Wanted: a cap that closes the round top of a robot's upper arm, so that fingers and sleeves stay off a turning drive. Heights are from the shoulder's axis, x and y from the arm's roll axis.

The cap sits on a fixed metal angle. Its top face is at 39 mm, is 48 mm wide, and runs out backward to y = 50. The top plate is 9 mm thick. Below it only the angle's back hangs down, as wide, and hollowed to 43 mm from the roll axis, so that its side edges start at y = 35.7. It has a well 38 mm across and 5 deep. Screw heads fill the well out to 36.5 mm and up to a height of 37 mm. Two M2 threads lie at x = ±19.5, y = 21.

Inside turn a drive case of 65 mm, up to 28.5 mm, and a pin that sweeps 62.5 mm across, up to 32.3 mm. Below, the arm's head turns. It is 74 mm in diameter, ends at 18.7 mm, and the cap should continue its line.

It carries only knocks. 50 a year.

Nothing loads this cap, so it can be a thin shell. I sinter it in PA12 and dye it black, which needs no tool for 50 pieces.

It continues the arm's 74 mm and stops at 19.3 mm, a gap of 0.6 over the turning head. The side wall is 1.7 mm, which leaves 70.6 inside: 2.8 mm clear of the drive case all round. The lid is 1.5 mm, with its outer edge rounded to 4.

A ring of 37.6 mm under the lid centres it in the well. The ring is only 1.5 mm high, because the screw heads below reach 37 mm and it must end above them, at 37.5. Behind, the wall is open over 48.8 mm, so the cap drops over the 48 mm angle from above. The wall alone wouldn't keep fingers and sleeves out: below the angle's top plate a gap of 7.9 mm would stay open on each side, between the wall's end and the angle's back, and the turning case is 4.5 mm inside it. So a cheek on each side, 1.7 mm thick and from 19.3 to 35 mm high, runs from the wall's end along the angle to y = 38, which is 2.3 mm past the edge of the angle's back. From y = 29 on, where it stands 0.9 mm clear of the turning head, the cheek goes down to 5 mm. Between head and angle 6 mm stay open, and a fingertip could otherwise come up there and over the head's rim to the case; so it would have to reach 13.7 mm up that slot first.

Two countersunk M2 screws hold it, with heads 1.24 mm deep in the 1.5 mm lid. A fine groove runs round it at 35.5 mm.

The part in FreeCAD (millimetres):

```python
"""Roll cover. Closes the round top of the upper arm; it centres in the metal angle's well, and is open behind, toward +y, between two cheeks."""

import math

import FreeCAD as App
import Part
from FreeCAD import Vector

CLEAR = {1.6: 1.8, 2: 2.4, 2.5: 2.9, 3: 3.4, 4: 4.5, 5: 5.5, 8: 9}
SEAM = 0.6
COVER_WALL = 1.5
COVER_PLAY = 0.4
ROLL_COVER_SCREWS = [(-19.5, 21), (19.5, 21)]
FINE_SEAM = (0.5, 0.4)
ROLL_LID_Z = 35.5
ROLL_TOP_Z = 39
ROLL_SEAM_Z = 19
ROLL_D = 74
ROLL_HALF = 24
ROLL_WELL = 38
CAP_SCREW = 2
CHEEK_Y = (26, 29, 38)  # its root in the side wall, where it is clear of the turning head, and its end on the angle's back
CHEEK_Z = (5, 35)  # its lower end behind the head, and its top


def turned(points, round_at=()):
    """A half section to revolve about Z, from (diameter, z) corners; round_at lists (square corner's index, radius)."""
    corners = [Vector(d / 2, 0, z) for d, z in points]
    radii = dict(round_at)
    outline = []
    for k, corner in enumerate(corners):
        if k in radii:
            back = (corners[k - 1] - corner).normalize() * radii[k]
            ahead = (corners[(k + 1) % len(corners)] - corner).normalize() * radii[k]
            middle = corner + (back + ahead) * (1 - math.sqrt(0.5))
            outline.append((corner + back, middle, corner + ahead))
        else:
            outline.append((corner,))
    edges = []
    for k, corner in enumerate(outline):
        edges.append(Part.LineSegment(outline[k - 1][-1], corner[0]).toShape())
        if len(corner) == 3:
            edges.append(Part.Arc(*corner).toShape())
    return Part.Face(Part.Wire(edges))


def block(xs, ys, zs):
    """A box between the given limits."""
    size = [abs(b - a) for a, b in (xs, ys, zs)]
    return Part.makeBox(*size, Vector(min(xs), min(ys), min(zs)))


def spun(points, round_at=()):
    """A body of revolution about the z axis."""
    return turned(points, round_at).revolve(Vector(0, 0, 0), Vector(0, 0, 1), 360)


def fine_seam(d, z):
    wide, deep = FINE_SEAM
    return spun([(d - 2 * deep, z - wide / 2), (d + 1, z - wide / 2), (d + 1, z + wide / 2), (d - 2 * deep, z + wide / 2)])


low, top, inside, pilot, half = ROLL_SEAM_Z + SEAM / 2, ROLL_TOP_Z + COVER_WALL, ROLL_D - 2 * COVER_WALL - FINE_SEAM[1], ROLL_WELL - COVER_PLAY, ROLL_HALF + COVER_PLAY

part = spun([(inside, low), (ROLL_D, low), (ROLL_D, top), (0, top), (0, ROLL_TOP_Z), (pilot - 3, ROLL_TOP_Z), (pilot - 3, ROLL_TOP_Z - 1.5), (pilot - 1, ROLL_TOP_Z - 1.5), (pilot, ROLL_TOP_Z - 1),
             (pilot, ROLL_TOP_Z), (inside, ROLL_TOP_Z)], [(2, 4), (10, 4 - COVER_WALL)])
part = part.cut(block((-half, half), (ROLL_WELL / 2, ROLL_D), (low, ROLL_TOP_Z)))

for side in (-1, 1):  # the cheeks keep fingers out between the wall's ends and the angle's back
    across = (side * half, side * (half + (ROLL_D - inside) / 2))
    part = part.fuse(block(across, (CHEEK_Y[0], CHEEK_Y[2]), (low, CHEEK_Z[1])))
    part = part.fuse(block(across, CHEEK_Y[1:], CHEEK_Z))
part = part.removeSplitter()

part = part.cut(fine_seam(ROLL_D, ROLL_LID_Z))

down = Vector(0, 0, -1)
sink = 1.12 * CAP_SCREW
for x, y in ROLL_COVER_SCREWS:
    head = Vector(x, y, top)
    part = part.cut(Part.makeCylinder(CLEAR[CAP_SCREW] / 2, 2 * COVER_WALL, head, down))
    part = part.cut(Part.makeCone(sink, 0, sink, head, down))  # 90 degree countersink

result = part
Part.show(result)
```
